In a ten-syringe pump this part holds the syringe rack, the tail of the lead screw and one end of two guide rods. Datum: screw axis in the left face; x to the right, y to the rear.

- Deck: 11 mm below the axis. M4 screws from below at x 22 and 44, y ±46; a 4 mm dowel at (6, -22).
- Rack: its base is 9.5 mm above the axis. M4 at x 14 and 42, y ±30. An M5 clamp stud at (41.5, 0) pulls up with 130 N; the deck below must stay closed.
- Rods: 6.35 mm, y ±45, level with the screw, 13 mm deep, removable. Each has a groove for an M4 set screw at x 8.
- Screw: its 6 mm tail runs in a bush with a 10 mm shank, 10 long, from the left. Thrust bearing 14 x 5 mm, seated 13 mm in. The screw ends at x 26.5; its M5 lock nut is 6.2 long and goes on from that end.
- Loads: 236 N leftward from the bearing, 178 N rightward on the rack.
- Splashes of salt solution. 400 a year.

Thrust from the rack and pull from the screw meet in this block, so I make it one solid piece: 6061-T6, 53 x 114 x 20.5 mm, milled from flat bar and anodised.

The bush seat and both rod holes start from the left face and are reamed in one set-up, because they must be parallel. The bush seat is 10.5 mm deep. A 6.6 mm hole continues through the 13 mm wall, whose far side carries the thrust bearing.

The bearing and nut sit in a pocket open only downward, so the deck covers it. It's 21 mm long and ends at x 34: the nut has to pass behind the screw's end, which takes 26.5 + 6.2 = 32.7 mm. Its roof is 7.5 mm above the axis, 0.5 mm clear of the bearing, with 2 mm of metal left on top.

The stud's M5 hole is blind, with about 6 mm of metal under the drill. Set screws from below hold the rods.

The model, in build123d:

```python
"""Support block. Origin on the screw's axis in the left face."""

from build123d import *

PITCH = {2.5: 0.45, 3: 0.5, 4: 0.7, 5: 0.8}
LEAD_IN = 0.3
SCREW_RISE = 11
ROD_D = 6.35
ROD_Y = 45
ROD_SEAT = 13
GROOVE_AT = 8
BUSH_L = 10
SCREW_BUSH_D = 10
DOWEL_L = 8
DOWEL_SEAT = 3.98
DOWEL_AT = 6
DOWEL_Y = -22
TAP_DEEP = 10
SUPPORT_T = 53
SUPPORT_W = 114
SUPPORT_H = 20.5
THRUST_WALL, THRUST_POCKET, THRUST_POCKET_R, THRUST_ROOF, TAIL_HOLE = 13, (21, 24), 4.2, 7.5, 6.6  # open to the underside
SUPPORT_SCREWS = [(x, y) for x in (22, 44) for y in (-46, 46)]
RACK_SCREWS = [(x, y) for x in (14, 42) for y in (-30, 30)]
CLAMP_AT = 41.5
STUD_THREAD = 12
BELOW_Z = (Align.CENTER, Align.CENTER, Align.MAX)


def facing(origin, normal):
    """A place on a face, for a hole that goes in against the normal."""
    return Plane(origin=origin, z_dir=normal).location


def drilled(places, d, depth, lead_in=0.0):
    """Blind or through holes in the piece being built, with a lead-in at the mouth."""
    with BuildPart(mode=Mode.PRIVATE) as cutter:
        Cylinder(d / 2, depth, align=BELOW_Z)
        if lead_in:
            Cone(d / 2, d / 2 + lead_in, lead_in, align=BELOW_Z)
    return [place * cutter.part for place in places]


def tapped(places, d, depth):
    """Blind tapped holes: the tap drill goes three pitches past the thread."""
    with BuildPart(mode=Mode.PRIVATE) as cutter:
        Cylinder(d / 2, depth, align=BELOW_Z)
        Cylinder((d - PITCH[d]) / 2, depth + 3 * PITCH[d], align=BELOW_Z)
    return [place * cutter.part for place in places]


def thrust_pocket():
    """The room for the thrust bearing and its nut, seen from above."""
    with BuildSketch(mode=Mode.PRIVATE) as pocket:
        with Locations((THRUST_WALL, 0)):
            RectangleRounded(*THRUST_POCKET, THRUST_POCKET_R, align=(Align.MIN, Align.CENTER))
    return pocket.sketch


top, bore = SUPPORT_H - SCREW_RISE, [facing((0, 0, 0), (-1, 0, 0))]
with BuildPart() as block:
    with Locations((0, 0, -SCREW_RISE)):
        Box(SUPPORT_T, SUPPORT_W, SUPPORT_H, align=(Align.MIN, Align.CENTER, Align.MIN))
    with BuildSketch(Plane.XY.offset(-SCREW_RISE)):
        add(thrust_pocket())
    extrude(amount=SCREW_RISE + THRUST_ROOF, mode=Mode.SUBTRACT)
    add(drilled(bore, SCREW_BUSH_D, BUSH_L + 0.5, LEAD_IN) + drilled(bore, TAIL_HOLE, THRUST_WALL), mode=Mode.SUBTRACT)
    add(drilled([facing((0, y, 0), (-1, 0, 0)) for y in (-ROD_Y, ROD_Y)], ROD_D, ROD_SEAT, LEAD_IN), mode=Mode.SUBTRACT)
    add(drilled([facing((GROOVE_AT, y, -SCREW_RISE), (0, 0, -1)) for y in (-ROD_Y, ROD_Y)], 4, SCREW_RISE), mode=Mode.SUBTRACT)
    add(drilled([facing((DOWEL_AT, DOWEL_Y, -SCREW_RISE), (0, 0, -1))], DOWEL_SEAT, DOWEL_L, LEAD_IN), mode=Mode.SUBTRACT)
    add(tapped([facing((x, y, -SCREW_RISE), (0, 0, -1)) for x, y in SUPPORT_SCREWS], 4, TAP_DEEP), mode=Mode.SUBTRACT)
    add(tapped([facing((x, y, top), (0, 0, 1)) for x, y in RACK_SCREWS], 4, TAP_DEEP), mode=Mode.SUBTRACT)
    add(tapped([facing((CLAMP_AT, 0, top), (0, 0, 1))], 5, STUD_THREAD), mode=Mode.SUBTRACT)

result = block.part
```
